A steel pin, 8 mm in diameter, has to slide up and down in this part while the part keeps a chuck's finger upright. It does so for every tyre picked up, and no grease is allowed near the rubber. Six per machine, 600 a year.

Heights are from the finger's lower pivot, and the pin runs straight above that pivot. Its centre travels from 228 to 297 mm. Two links hold the pin's ends, with 22.4 mm between them; the part runs in that gap.

The finger's metal bar lies 15 mm outward of the pin's line. Two M4 countersunk screws, 25 mm long, come through its 8 mm thickness on centre, at 212 and 328 mm.

Inward there are 18 mm free before another link comes close. The pin presses outward, toward the bar, with up to 221 N.

Acetal runs dry on steel, so the pin needs no bush and no grease. The pin touches the slot's flat wall along a line 22 mm long. With a modulus of 2.8 GPa for acetal, 221 N gives a peak pressure of about 50 MPa there, below its yield of some 65 MPa.

The block is milled from bar, 22 mm wide, which leaves 0.2 mm to each link. Its slot is 8.1 mm wide, and the pin's centre could run from 226 to 310 mm, beyond its travel at both ends. The stroke therefore never stops against plastic.

The pin pushes toward the bar, so the thicker wall, 11 mm, is on that side; the inner wall is 7 mm. The whole block reaches 11 mm inward, well inside the 18 available.

An M4 thread cut in acetal would strip too easily. Cross holes of 8.1 mm take steel barrel nuts instead, one beyond each end of the slot. The screws enter through 4.5 mm holes, 21 mm deep, so their tips have room.

The model, in CadQuery:

```python
"""Slot block. Drawn on its side: x outward, y up."""

import cadquery as cq

LUG_W = 22
PIN_D = 8
SPINE_X = 15
BLOCK_X, BLOCK_LOW, BLOCK_HIGH, BLOCK_SLOT, BLOCK_NUT_ZS, BLOCK_NUT_X = -11, 202, 344, (226, 310), (212, 328), 2
BLOCK_NUT_HOLE, BLOCK_SCREW_DEPTH = 8.1, 21  # barrel nuts
CLEAR = {3: 3.4, 4: 4.5, 5: 5.5, 6: 6.6, 8: 9, 12: 13}

block = (
    cq.Workplane("XY")
    .moveTo((BLOCK_X + SPINE_X) / 2, (BLOCK_LOW + BLOCK_HIGH) / 2)
    .rect(SPINE_X - BLOCK_X, BLOCK_HIGH - BLOCK_LOW)
    .moveTo(0, sum(BLOCK_SLOT) / 2)
    .slot2D(BLOCK_SLOT[1] - BLOCK_SLOT[0] + PIN_D + 0.1, PIN_D + 0.1, 90)
    .pushPoints([(BLOCK_NUT_X, z) for z in BLOCK_NUT_ZS])
    .circle(BLOCK_NUT_HOLE / 2)
    .extrude(LUG_W / 2, both=True)
)
block = block.edges("|Z and <X and <Y").fillet(6)
block = block.edges("|Z and >X and >Y").fillet(2)
block = block.edges("|Z and <X and >Y").fillet(9)

screws = (
    cq.Workplane("YZ", origin=(SPINE_X, 0, 0))
    .pushPoints([(z, 0) for z in BLOCK_NUT_ZS])
    .circle(CLEAR[4] / 2)
    .extrude(-BLOCK_SCREW_DEPTH)
)

result = block.cut(screws)
```
